A gel tank's lower buffer bath, 205 mm wide inside and 160 mm deep over its front and rear walls, needs its right side wall, which also locates a removable column of about 7 kg, lowered in by hand. Measured back from the wall's front edge and up from the bath floor, the column's faces lie at 70 and 97.4 mm and its underside at 5 mm; its edge stands 7.5 mm beyond the bath's inner side face, and screws push it rearward at a height of 51 mm. The 18 mm thick front wall is let 1.5 mm into this wall, an outer panel is bonded on 15 mm outside the bath face, and a cover's 3.2 mm tongue, underside at 54 mm, slides out rearward from 97.9 mm and reaches 2.7 mm into the wall. The frame that carries the screws' push to the column slides on this wall's top, 63 mm up, and from 79 mm up the column's side clamps overhang the wall. Buffer stands 12 mm deep; 200 are needed a year.

The wall must hold buffer, guide a heavy column blind and stop it leaning back. I mill it from 15 mm cast acrylic, which solvent-cements to its neighbours.

A recess 8.5 deep takes the column's edge with 1 mm of side play and leaves 6.5 mm of wall. Its floor, 5 mm up, is the plate rest. A toe stop stands 3 mm in front of the glass, so tolerances in the column's thickness don't jam it. Above that the mouth widens forward to 63 mm, and over the top 12 mm it also ramps 4 mm outward, to lead the column in.

The wall is 63 high, but behind the column a back stop rises to 78, its flat face ending at 75. That is 24 mm above the screws; ending at the wall's top would halve that lever. Round reliefs clear the cutter's radius from the seat's lower corners. The cover's groove is 3.5 high and 3 deep, for 0.3 mm of play.

The model, in build123d:

```python
"""Right wall, laid flat: x runs back from its front edge, y up from the bath floor, and its bath face is at z = -15."""

from build123d import *

GEL_T = 0.4
COLUMN_W = 220
GLASS_T = 5
BASE_W = 255
BASE_H = 90
CHEEK_T = 10
TANK_D = 160
WALL_T = 15
FLOOR_Z = 12
FRONT_T, REBATE = 18, 1.5  # the front wall's thickness, and the depth of the rebate that places its inner face
INNER_W = BASE_W - 2 * CHEEK_T
TANK_W = INNER_W - 2 * WALL_T
BED_Z = FLOOR_Z + WALL_T
WALL_H = BASE_H - BED_Z
REST_H, TOE_H, TOE_PLAY, SEAT_MOUTH = 5, 15, 3, 7  # the play takes the tolerances of cast sheet and glass
SIDE_PLAY, RAMP_L, RAMP_DEPTH, CUTTER_R, RELIEF_R = 1, 12, 4, 3, 3.5
STOP_H, STOP_L, LEAD_IN = 78, 15, 3  # the back stop stands well above the screws
REAR_H = 54
GROOVE_W = 3.5
GROOVE_DEPTH = 3
RIM_T = 5
BACK_T = 12
GLASS_Y = 70
GEL_Y = GLASS_Y + GLASS_T
SHORT_Y = GEL_Y + GEL_T
RIM_Y = SHORT_Y + GLASS_T
BACK_Y = RIM_Y + RIM_T
REAR_Y = BACK_Y + BACK_T
CORNER = (Align.MIN, Align.MIN)
SEAT_DEPTH = COLUMN_W / 2 + SIDE_PLAY - TANK_W / 2
MOUTH_Y, RAMP_FROM = GLASS_Y - SEAT_MOUTH, WALL_H - RAMP_L


def column_seat():
    """The recess for the column's foot: plate rest below, back stop behind, and a toe stop under the lead-in at the front."""
    toe, top = GLASS_Y - TOE_PLAY, STOP_H + 5
    with BuildSketch() as seat:
        Polygon((toe, REST_H), (REAR_Y, REST_H), (REAR_Y, top), (MOUTH_Y, top), (MOUTH_Y, RAMP_FROM), (toe, REST_H + TOE_H), align=None)
        with Locations((toe, REST_H + RELIEF_R), (REAR_Y - 2, REST_H + 2)):
            Circle(RELIEF_R)
    return seat.sketch


def make_left_wall():
    stop_end = REAR_Y + LEAD_IN + STOP_L
    with BuildPart() as wall:
        with BuildSketch() as side:
            Rectangle(TANK_D, WALL_H, align=CORNER)
            Polygon((REAR_Y, WALL_H), (stop_end + STOP_H - WALL_H, WALL_H), (stop_end, STOP_H), (REAR_Y + LEAD_IN, STOP_H),
                    (REAR_Y, STOP_H - LEAD_IN), align=None)  # back stop
            fillet(side.vertices().group_by(Axis.Y)[1].sort_by(Axis.X)[1:3], RELIEF_R)
        extrude(amount=WALL_T)
        with BuildSketch(Plane.XY.offset(WALL_T)):
            add(column_seat())
        extrude(amount=-SEAT_DEPTH, mode=Mode.SUBTRACT)
        with BuildSketch(Plane.XY.offset(WALL_T - SEAT_DEPTH)), Locations((MOUTH_Y, RAMP_FROM)):  # sideways lead-in
            RectangleRounded(REAR_Y - MOUTH_Y, 2 * RAMP_L, CUTTER_R, align=CORNER)
        ramp = Vector(0, RAMP_L, -RAMP_DEPTH)
        extrude(amount=ramp.length, dir=ramp.normalized(), mode=Mode.SUBTRACT)
        with Locations((0, 0, WALL_T - REBATE)):
            Box(FRONT_T, WALL_H, REBATE, align=Align.MIN, mode=Mode.SUBTRACT)
        with Locations((REAR_Y, REAR_H, WALL_T - GROOVE_DEPTH)):  # for the rear cover
            Box(TANK_D, GROOVE_W, GROOVE_DEPTH, align=Align.MIN, mode=Mode.SUBTRACT)
    return wall.part


result = mirror(make_left_wall(), Plane.XY)
```
